- Lower side rail of the welded guard frame round a bottle gripper.
- Datum: the rail's middle. Four upright posts, 50 mm square, are joined to its top at ±250 and ±525 mm. Cross rails of the same section meet its inner side at ±525 mm, and a 35 mm square foot hangs below each end.
- At ±250 mm a cast brace is screwed to the outer side with one M8 each. It lies across the weld between rail and inner post, and a second M8 holds it to the post. The gripper, about 75 kg, is slung by four such braces when it is changed.
- Allow for a 1 kN knock halfway between the inner posts.
- The robot's payload is shared between gripper and bottles, so weight counts.
- Ends must be shut against water; the hall is hosed down.
- 600 a year.

A length of square tube is enough. Its section follows the posts, 50 mm, so its faces are flush with those of posts and cross rails. Where a brace or an end plug lies over a weld, the bead is ground flat. At 1,100 mm long it ends level with the outer faces of the end posts.

The wall is my choice. With 2 mm the section modulus is 5,900 mm³. A 1 kN knock in the middle of the 500 mm span gives at most 125 N m, or 21 MPa, which 6063 bears even where welding has softened it. The tube weighs 1.1 kg; a 3 mm wall would add half a kilogram for nothing.

A 2 mm wall can't hold an M8 thread, though. So I drill an 11 mm hole in the outer side at each ±250 mm, for a steel rivet nut. The tube is sawn, drilled in a jig and powder coated with the finished frame. Its open ends then take standard plugs, set in sealant, as their ribs alone would let hose water creep in.

CAD program (build123d, mm):

```python
"""Low tube, drawn standing along z about the rail's middle: its top faces -x and its outer side -y."""

import math
from typing import NamedTuple
from build123d import *

LEAD_IN = 0.8  # chamfer at seats and shaft ends


class Bore(NamedTuple):
    """A seat: steps of (diameter, depth) from its mouth inward; the first `fits` of them are finished to size, behind a lead-in of that cone angle."""
    at: tuple
    out: tuple
    steps: list
    fits: int = 1
    cone: int = 90


class Holes(NamedTuple):
    """Drilled holes; with a pitch they are tapped to the depth."""
    spots: list
    out: tuple
    d: float
    depth: float
    pitch: float = 0
    through: bool = False
    reamed: bool = False


def both(size):
    return -size, size


SPACER = 20
TOP_PLATE = (550, 370, 15)
GUARD_TUBE = 50
GUARD_WALL = 2
FRAME_HALF_LENGTH = 550
LOW_RAIL_TOP = -165
INNER_X = both((TOP_PLATE[0] - GUARD_TUBE) / 2)
FITTING_SEATS = [(0, -18), (0, SPACER + LOW_RAIL_TOP - GUARD_TUBE / 2)]
RIVET_NUT = (8, 11, 12, 15, 1.5)  # thread, shank, its length when set, flange and its thickness


def revolved(points):
    """A body of revolution about z from (radius, z) points."""
    with BuildPart() as body:
        with BuildSketch(Plane.XZ):
            with BuildLine():
                Polyline(*points, close=True)
            make_face()
        revolve(axis=Axis.Z)
    return body.part


def facing(at, out):
    return Location(Plane(at, x_dir=(0, 0, 1) if out[0] else (1, 0, 0), z_dir=out))


def drill_size(holes):
    """Diameter and depth of the drilled hole: a tap drill goes three pitches beyond the thread."""
    return round(holes.d - holes.pitch - 0.3 * holes.reamed + 0.001, 1), holes.depth + (1 if holes.through else 3 * holes.pitch + 2 * holes.reamed)


def machine(cuts):
    """Takes the seats and holes of a list out of the part that is being built."""
    for cut in cuts:
        if isinstance(cut, Bore):
            mouth, lead, flare = cut.steps[0][0] / 2, LEAD_IN * bool(cut.fits), math.tan(math.radians(cut.cone / 2))
            tops = [lead / flare, *(depth for _, depth in cut.steps)]
            walls = [p for (d, depth), top in zip(cut.steps, tops) for p in ((d / 2, -top), (d / 2, -depth))]
            add(facing(cut.at, cut.out) * revolved([(0, 1), (mouth + lead + flare * bool(lead), 1), *walls, (0, -tops[-1])]), mode=Mode.SUBTRACT)
        elif isinstance(cut, Holes):
            d, deep = drill_size(cut)
            thread = [(cut.d / 2, -cut.depth), (d / 2, -cut.depth)] if d < cut.d else []
            end = [(cut.d / 2, -deep), (0, -deep)] if cut.through else [*thread, (d / 2, -deep), (0, -deep - 0.3 * d)]
            hole = revolved([(0, 1), (cut.d / 2, 1), *end])
            add([facing(at, cut.out) * hole for at in cut.spots], mode=Mode.SUBTRACT)


def box_tube(length, side=GUARD_TUBE, wall=GUARD_WALL, corner=0):
    """A square tube along z, about its middle."""
    with BuildPart() as tube:
        with BuildSketch() as section:
            Rectangle(side, side)
            if corner:
                fillet(section.vertices(), corner)
            offset(amount=-wall, mode=Mode.SUBTRACT)
        extrude(amount=length / 2, both=True)
    return tube.part


LOW_TUBE = 2 * FRAME_HALF_LENGTH
INNER_POST = -SPACER - LOW_RAIL_TOP
LOW_TUBE_HOLES, INNER_POST_HOLES = ([Holes([(0, -GUARD_TUBE / 2, z) for z in along], (0, -1, 0), RIVET_NUT[1], GUARD_WALL, through=True)] for along in (INNER_X, [INNER_POST / 2 + FITTING_SEATS[0][1]]))

with BuildPart() as tube:
    add(box_tube(LOW_TUBE))
    machine(LOW_TUBE_HOLES)

result = tube.part
```
